This piece is the shin of a small walking robot: it joins the output horn of an ankle servo to the base of a hip servo above. Take as datum the ankle's fore-and-aft axis where it meets the shin's front plane. The horn's arm points up, its face 1.2 mm behind that plane, with 1 mm holes at 7.5, 11 and 14.5 mm above the axis; its hub has a nose 6.2 mm across that comes flush with the plane. The hip servo's 24 x 12 mm base sits 22 mm above the axis, from 4.2 to 28.2 mm behind the plane. Below it the ankle servo's body rolls, and its corners reach 19.2 mm from the axis. Its longer mounting ear, 13.7 to 15.2 mm behind the plane, reaches 23 mm. Walking rolls the ankle by 26 degrees at most. The ankle stalls at 130 N mm, and a press on the robot's top can put 11 N on one shin, 37 mm behind the plane. We need 600 a year, for indoor use.

An L folded from 1.2 mm 5052-H32 aluminium does this with one bend. It is laser-cut, folded, then drilled and countersunk in a jig. The sheet's thickness equals the nose's height, so the two faces come flush.

The top flange is 29 mm long and 12 mm wide, the servo's own width, and gives its whole base a bonding face. Its underside is 20.8 mm above the axis, so the rolling case clears it by 1.6 mm. The longer ear does not: it meets the flange's edge at about 58 degrees of roll, well beyond the 26 that walking takes.

Three 1.5 mm countersunk holes match the horn's. At stall the outer two screws, 7 mm apart, carry 19 N each. Below the top hole the flange tapers from 12 to 4.6 mm and ends in a 6.4 mm round seat at the nose.

The press bends the front flange by about 400 N mm. Beside the top hole 10.5 mm of width is left, which gives 160 MPa, against a typical yield of 190. The inside bend radius is 1.2 mm, and the holes stay clear of it.

The part in FreeCAD (millimetres):

```python
"""Bracket. The origin lies on the ankle's axis, in the front face."""

import math

import FreeCAD as App
import Part
from FreeCAD import Vector

NOSE_D = 6
HORN_HOLES = [7.5 + 3.5 * n for n in range(3)]
SHEET, BEND_R = 1.2, 1.2
BRACKET_W, BRACKET_L, BRACKET_TOP, BRACKET_KNEE, BRACKET_CORNER_R = 12, 29, 22, 14.5, 0.8
TIP_W, TIP_Z, TIP_SEAT_D = 4.6, 2.6, NOSE_D + 0.4
BRACKET_HOLE_D = 1.5
HORN_SCREW = (1.4, 4, 2)


def bracket_outline(height):
    """The bracket from the front, up to a height: its taper ends at the nose of the horn's hub."""
    half = [(TIP_W / 2, TIP_Z), (BRACKET_W / 2, BRACKET_KNEE), (BRACKET_W / 2, height)]
    points = [Vector(x, 0, z) for x, z in half + [(-x, z) for x, z in reversed(half)]]
    outline = Part.Face(Part.makePolygon(points + points[:1])).extrude(Vector(0, BRACKET_L, 0))
    seat = Part.makeCylinder(TIP_SEAT_D / 2, BRACKET_L)
    return outline.cut(seat.rotated(Vector(0, 0, 0), Vector(1, 0, 0), -90))


def bend(radius, start, end):
    """A quarter of the bend, in the plane of the profile."""
    offset = radius * math.sqrt(0.5)
    middle = Vector(start.x, SHEET + BEND_R - offset, BRACKET_TOP - SHEET - BEND_R + offset)
    return Part.Arc(start, middle, end).toShape()


x = -BRACKET_W / 2
p1 = Vector(x, 0, 0)
p2 = Vector(x, SHEET, 0)
p3 = Vector(x, SHEET, BRACKET_TOP - SHEET - BEND_R)
p4 = Vector(x, SHEET + BEND_R, BRACKET_TOP - SHEET)
p5 = Vector(x, BRACKET_L, BRACKET_TOP - SHEET)
p6 = Vector(x, BRACKET_L, BRACKET_TOP)
p7 = Vector(x, BEND_R + SHEET, BRACKET_TOP)
p8 = Vector(x, 0, BRACKET_TOP - SHEET - BEND_R)
profile = Part.Wire([
    Part.makeLine(p1, p2),
    Part.makeLine(p2, p3),
    bend(BEND_R, p3, p4),
    Part.makeLine(p4, p5),
    Part.makeLine(p5, p6),
    Part.makeLine(p6, p7),
    bend(BEND_R + SHEET, p7, p8),
    Part.makeLine(p8, p1),
])
bracket = Part.Face(profile).extrude(Vector(BRACKET_W, 0, 0))
bracket = bracket.common(bracket_outline(BRACKET_TOP)).removeSplitter()

corners = [
    edge
    for edge in bracket.Edges
    if edge.BoundBox.YMin > BRACKET_L - 0.01 and edge.BoundBox.XLength < 0.01
]
bracket = bracket.makeFillet(BRACKET_CORNER_R, corners)

for height in HORN_HOLES:
    centre = Vector(0, 0, height)
    sink_r = HORN_SCREW[2] / 2
    bracket = bracket.cut(
        Part.makeCylinder(BRACKET_HOLE_D / 2, SHEET, centre, Vector(0, 1, 0))
    )
    bracket = bracket.cut(Part.makeCone(sink_r, 0, sink_r, centre, Vector(0, 1, 0)))

result = bracket
Part.show(result)
```
